A handwheel and screw set the width of a bag gripper. On each side a bronze nut pulls the jaw carrier along, and this part connects the two.

Datum: the screw's axis, with the nut's flange face at zero. The flange is 44 mm across, and has two screws M5 at 16.5 mm above and below the axis. The nut's body is 22 mm in diameter and reaches 24 mm back. The carrier's flat top lies 93 mm below the axis. It has two 6.6 mm holes, 12 mm either side of the axis and 9.5 mm behind the flange face. A cylinder block stands 25.6 mm to one side of the axis, and a plate lies 38 mm above it.

The screw carries no load in work. Turned hard while the carriers are still clamped to their profiles, it pushes each nut with up to 1.5 kN. Its end stops are collars on the screw itself. Keep it light. 240 a year.

A carrier left clamped sets the strength. At an end stop the force closes between collar, nut and screw, and spares the post. With 1.5 kN at 93 mm, the foot sees 140 N m. A post 44 mm wide and 19.05 mm thick has 44 × 19.05² / 6 = 2,660 mm³ there, so 52 MPa, which 6061-T6 takes easily. The two foot screws are the weak spot: the post tips about its edge, 9.5 mm from them, so each is pulled with 7.3 kN, or about 365 MPa.

The width equals the nut's flange, and leaves 3.6 mm to the cylinder block. The thickness puts the foot screws in the middle of the edge, and the nut's body passes right through.

The outline is a plain rectangle, laser-cut from plate. It ends 24 mm above the axis, 14 mm below the plate overhead. The 22 mm bore is reamed with the post lying flat, and the M5 threads go through beside it. Then the foot is faced square to the bore and tapped M6, 14 mm deep. That keeps the nut in line with its screw.

The part in CadQuery (millimetres):

```python
"""Nut post. The screw's axis is the z axis, and y points up. The nut's flange lies on z = 19.05; z = 0 is the back."""

import cadquery as cq

T19 = 19.05
LEAD_IN = 0.5
PITCH = {3: 0.5, 4: 0.7, 5: 0.8, 6: 1, 8: 1.25, 10: 1.5, 12: 1.75, 16: 2, 20: 2.5, 24: 3}
CORE = {3: 2.5, 4: 3.3, 5: 4.2, 6: 5, 8: 6.8, 10: 8.5, 12: 10.2, 16: 14, 20: 17.5, 24: 21}
YOKE_Z = -150
LEAD_Z = -38
LEAD_NUT = (22, 44, 8, 32)

NUT_POST_SCREWS = [(-12, 0), (12, 0)]
YOKE_TOP = YOKE_Z + T19
LEAD_NUT_SCREWS = [(0, -16.5), (0, 16.5)]


def make_nut_post():
    low = YOKE_TOP - LEAD_Z
    front = cq.Workplane("XY", origin=(0, 0, T19))
    foot = cq.Workplane("XZ", origin=(0, low, T19 / 2))

    part = cq.Workplane("XY", origin=(0, low, 0)).box(
        LEAD_NUT[1], 24 - low, T19, centered=(True, False, False)
    )
    # A bore with a lead-in.
    part = part.copyWorkplane(front).pushPoints([(0, 0)]).hole(LEAD_NUT[0])
    part = part.faces(">Z").edges("%CIRCLE").chamfer(LEAD_IN)

    part = part.copyWorkplane(front).pushPoints(LEAD_NUT_SCREWS).hole(5)
    return (
        part.copyWorkplane(foot)
        .pushPoints(NUT_POST_SCREWS)
        .hole(6, 14)
        .copyWorkplane(foot)
        .pushPoints(NUT_POST_SCREWS)
        .hole(CORE[6], 14 + 3 * PITCH[6])
    )


result = make_nut_post()
```
